This upright pipe feeds the nozzles of a greenhouse spraying cart with crop chemicals at 40 bar, and must bear 80. From its foot, nozzle bosses with 8 mm bores sit left and right at 30, 280, 530, 780 and 1,030 mm; a gauge boss with the same bore sits at the rear at 905 mm, and the inlet boss, bore 10 mm, at the front at 365 mm. A drain fitting closes the foot, and a plug the top. A clamp of 25 mm bore grips it at 182 mm. Flow is 15 l/min, and 60 are built a year.

The clamp fixes the outside at 25 mm, so the wall is what I choose. With 2 mm, 80 bar gives a hoop stress of 8 × 21 / (2 × 2) = 42 MPa. Beside a drilled hole it rises about two and a half times, to 105 MPa, still half the yield of 316. That grade stands chlorides in the spray better than 304.

The 21 mm bore keeps the flow below 0.5 m/s, so all heights get nearly the same pressure.

The pipe is 1,050 mm long. It ends 20 mm above the top nozzles, because a longer wet end would trap air that keeps the nozzles dribbling after shut-off.

It is sawn from tube and drilled in a jig: eleven 8 mm holes and one of 10 mm, each through one wall and equal to the bore of its boss. The bosses carry the threads, as 2 mm of wall cannot.

CAD program (build123d, mm):

```python
"""Mast."""

from collections import namedtuple
from build123d import *

X = (1, 0, 0)
Y = (0, 1, 0)
Z = (0, 0, 1)
NY = (0, -1, 0)
SIDES = (-1, 1)
CUT = Mode.SUBTRACT
ON = (Align.CENTER, Align.CENTER, Align.MIN)
WALL = 2
MAST_D = 25
MAST_FOOT = 250
MAST_HEAD = 1300
LEVELS, INLET_Z, GAUGE_Z = [280 + 250 * k for k in range(5)], 615, 1155
NOZZLE_BOSS = (18, 20, 8)
HOSE_BOSS = (22, 22, 10)


def place(at, z=Z, x=None):
    return Location(Plane(origin=at, x_dir=x or (Y if abs(z[0]) > 0.9 else X), z_dir=z))


Drilling = namedtuple("Drilling", "at along d depth tapped", defaults=(False,))


def rod(at, along, d, length, mode=Mode.ADD):
    with Locations(place(at, along)):
        Cylinder(d / 2, length, align=ON, mode=mode)


def bore(at, along, d, depth):
    rod(at, along, d, depth, CUT)


def drill(holes):
    for hole in holes:
        bore(*hole[:4])


def ring(outer, inner, height):
    with BuildPart() as part:
        with BuildSketch():
            Circle(outer / 2)
            Circle(inner / 2, mode=CUT)
        extrude(amount=height)
    return part.part


MAST_HOLES = [
    *[Drilling((side * MAST_D / 2, 0, z - MAST_FOOT), (-side, 0, 0), NOZZLE_BOSS[2], 8) for z in LEVELS for side in SIDES],
    Drilling((0, MAST_D / 2, GAUGE_Z - MAST_FOOT), NY, NOZZLE_BOSS[2], 8), Drilling((0, -MAST_D / 2, INLET_Z - MAST_FOOT), Y, HOSE_BOSS[2], 8)]

with BuildPart() as part:
    add(ring(MAST_D, MAST_D - 2 * WALL, MAST_HEAD - MAST_FOOT))
    drill(MAST_HOLES)

result = part.part
```
